All heights here count from the middle of the blade holder of a toy helicopter's lower rotor, on the mast axis. The hub must fix that rotor to a 1.5 mm steel tube that ends at +4.5 mm, while a 1 mm shaft runs through it the other way, also at 3,560 rpm, and is guided by it. The blade holder rocks ±10.5 degrees in the hub at -0.5 mm, in slots 1.35 mm wide that end 3.4 mm each side of the axis, at the two ends of a 3.5 mm long window; a stabiliser bar pivots at +7.7 mm on two 1 mm pins that end 0.75 mm from the mast axis, 45 degrees round from the holder's axis. A loose 1.9 mm sleeve stands on top at +10.3 mm. Lift is 0.14 N, a jam gives 7 mN m, and 300,000 hubs a year will be pressed on by a small ram.

Three things turn or rock in this hub, so it is one PA6 moulding that acts as its own bearing.

The body is 3 mm in diameter at the holder's axis and narrows both ways from there, which is where the mould parts. Two 1.2 mm trunnions at that height carry the holder. Their 1.7 mm shoulders keep it centred in its window.

From below, the bore is 1.54 mm and only guides the tube. The last 2 mm are 1.46 mm and grip its knurl. About 60 N seats it, and the bore's end at +4.5 mm is the stop, so the height needs no gauge. Above that, a 1.06 mm bore guides the shaft.

The bar's pins turn in 1.06 mm cross holes. About 0.9 mm of wall is left there on each side of the shaft, and the pins bear in the outer 0.66 mm of it.

CAD program (CadQuery, mm):

```python
"""Lower hub."""

import math
import cadquery as cq

bore_draft = 0.6  # degrees
tight = 0.04  # interference of a shaft or pin under its knurl
fine = 0.06  # play of a steel pin or shaft in its gauged bore, on the diameter
snug = 0.04  # play of a fit that only locates
free = 0.1  # between faces that slide on each other
lead_in, small_lead_in = 0.3, 0.2
lower_z = 57.8
bar_lead = 45
window_x = 3.5
trunnion_d, trunnion_shoulder_d, trunnion_x = 1.2, 1.7, 3.3
link_l = 8.2
rock_z = -0.5  # height of the holder's axis; the bar pivots link_l above it
bar_z = rock_z + link_l
bar_pin_d = 1
hub_d, hub_foot, hub_top = 3, -3.6, 10.3
hub_grip = 2  # only the end of a hub's bore is tight: it presses on with about 60 N, less than the gear at the tube's foot holds
tube_d = 1.5
tube_z = (19.7, 62.3)
shaft_d = 1.0

FAR = 30  # a cut that goes right through


def lean(length, angle=bore_draft):
    return length * math.tan(math.radians(angle))


def hub_r(z):
    return hub_d / 2 - lean(abs(z - rock_z))


def hub_cones():
    """Widest at the trunnions, where its mould parts."""
    side = [(hub_r(z), z) for z in (hub_foot, rock_z, hub_top)]
    profile = [(0, hub_foot), *side, (0, hub_top)]
    return cq.Workplane("XZ").polyline(profile).close().revolve(360, (0, 0), (0, 1))


def hub():
    """The bar's pivot lies along y; the trunnions trail the bar."""
    across = cq.Workplane("YZ", origin=(0, 0, rock_z))
    shoulders = across.circle(trunnion_shoulder_d / 2).extrude(window_x / 2 - free, both=True)
    trunnions = (
        across.circle(trunnion_d / 2)
        .extrude(trunnion_x, both=True)
        .faces("<X or >X")
        .edges()
        .chamfer(small_lead_in)
        .union(shoulders)
        .rotate((0, 0, 0), (0, 0, 1), -bar_lead)
    )
    bar_pin = cq.Workplane("XZ", origin=(0, 0, bar_z)).circle((bar_pin_d + fine) / 2).extrude(hub_d, both=True)
    return hub_cones().union(trunnions).cut(bar_pin)


def seat_bore(foot, top, d):
    """A hub's bore for a mast of diameter d: a lead-in, a length that locates, and the press seat, whose end is the stop."""
    loose, seat = (d + snug) / 2, (d - tight) / 2
    side = [
        (loose + small_lead_in, foot),
        (loose, foot + 2 * small_lead_in),
        (loose, top - hub_grip - lead_in),
        (seat, top - hub_grip),
        (seat, top),
    ]
    profile = [(0, foot), *side, (0, top)]
    return cq.Workplane("XZ").polyline(profile).close().revolve(360, (0, 0), (0, 1))


def make_lower_hub():
    shaft_bore = cq.Workplane("XY", origin=(0, 0, -FAR / 2)).circle((shaft_d + fine) / 2).extrude(FAR)
    return hub().cut(seat_bore(hub_foot, tube_z[1] - lower_z, tube_d)).cut(shaft_bore)


result = make_lower_hub()
```
